We need the upright that joins a robot head's frame to the bridge on top of its lift. Datum: the quill's axis, with y towards the back, and z 0 at the frame's shelf.

The frame's wall has its front face at y 46 and ends at z 111.3. M5 screws come through it from behind at x ±14, z 34 and 104. The bridge lies on top at z 362, with M4 screws from above at x ±14, y 42. A 12 mm guide rod at (41, 11), seated in the shelf and in the bridge and screwed to both, sets that height.

Three sensors, each 7 mm high with 2.5 mm range, watch a steel flag whose face runs at y 29.8. Their M3 screws are at x −10, z 79.1, 295 and 340.6. The tower cover's spacer, M3, goes into the back at x 0, z 204.

If the lift runs into its upper stop, it pushes the bridge up with 520 N at (−44, 0). Indoors, under a cover; 300 a year.

Flat bar already has the section, so the column is sawn from 45 × 8 mm 6061-T6. Its top end is milled square, because the bridge lies on it; the lower end touches nothing and can stay as sawn. The holes are drilled and tapped. The guide rod sets the bridge's height, so the frame's M5 screws are tightened last, with the bridge on and the lift at the top, where it lines the bridge up sideways: their 5.5 mm holes let the column shift by 0.25 mm either way. It runs from z 24 to 362.

Eight millimetres puts the sensors' seat at y 38 and leaves a 1.2 mm gap to the flag, about half their range. It also leaves 2 mm of metal on either side of the M4 threads in the top end. The threads that take the frame's and sensors' screws go right through, which makes them simple to tap.

At the upper stop, the column alone would see 520 × 42 / (42 × 8² / 6) = 49 MPa at a sensor hole. With the sideways part added, and at the frame's upper screw holes, it stays under 80 MPa, far below yield, so it springs and comes back.

CAD program (OpenSCAD, mm):

```openscad
// Column. x and z are the brief's; y 0 is the column's front face, which lies at the brief's y 38.

$fn = 96;
eps = 0.01;

PITCH = 0.7; // M4
TAP_RUN_OUT = 3; // pitches of core hole under a blind thread
PROUD = 0.8; // a bearing pair stands out of its seat, so that the retainer clamps the narrowest pair too; its screws are drawn evenly to 0.6 N m
SCREW_Z_THREAD = 364;
SCREW_Z_FLANGE_T = 8;
SENSOR_SCREW = 10;
BUSH_GRIP = 20.4;
FLAG_T = 1.5;
FLAG_FOOT = 20;
// between the limit sensors, and on to each stop
Z_STROKE = 240;
Z_OVERRUN = 5;
TOWER_SCREW_Z = 204;
STOP_T = 8;
// under the screw's upper bearing: the seat's floor, and the bearing's room to float above it
BRIDGE_FLOOR = 1.5;
BRIDGE_FLOAT = 1.3;
BRIDGE_Z = PROUD + SCREW_Z_THREAD - BRIDGE_FLOAT - BRIDGE_FLOOR;
LIFT_T = BUSH_GRIP;
LIFT_Z = BRIDGE_Z - STOP_T - SCREW_Z_FLANGE_T - LIFT_T;
LIFT_LOW = LIFT_Z - Z_STROKE - 2 * Z_OVERRUN;
COLUMN_W = 45;
COLUMN_T = 8;
COLUMN_LOW = 24;
COLUMN_SCREWS = [for (x = [-14, 14], z = [34, 104]) [x, z]];
HEAD_SENSORS = [LIFT_LOW + Z_OVERRUN - FLAG_T, 295, LIFT_Z - Z_OVERRUN + FLAG_FOOT]; // Z limit, home, limit
BRIDGE_SCREWS = [-14, 14];

// A tapped hole through the column, from front to back.
module tapped_through(size, x, z) {
    translate([x, -eps, z])
        rotate([-90, 0, 0])
            cylinder(d = size, h = COLUMN_T + 2 * eps);
}

// A blind tapped hole, down from the origin, with its core hole below the thread.
module tapped_blind(size, pitch, depth) {
    translate([0, 0, -depth])
        cylinder(d = size, h = depth + eps);
    core_depth = depth + TAP_RUN_OUT * pitch;
    translate([0, 0, -core_depth])
        cylinder(d = size - pitch, h = core_depth + eps);
}

module column_holes() {
    // frame
    for (p = COLUMN_SCREWS)
        tapped_through(5, p[0], p[1]);

    // sensor
    for (z = HEAD_SENSORS)
        tapped_through(3, -SENSOR_SCREW, z);

    // tower
    tapped_through(3, 0, TOWER_SCREW_Z);

    // bridge
    for (x = BRIDGE_SCREWS)
        translate([x, COLUMN_T / 2, BRIDGE_Z])
            tapped_blind(4, PITCH, 12);
}

module column() {
    difference() {
        translate([-COLUMN_W / 2, 0, COLUMN_LOW])
            cube([COLUMN_W, COLUMN_T, BRIDGE_Z - COLUMN_LOW]);
        column_holes();
    }
}

column();
```
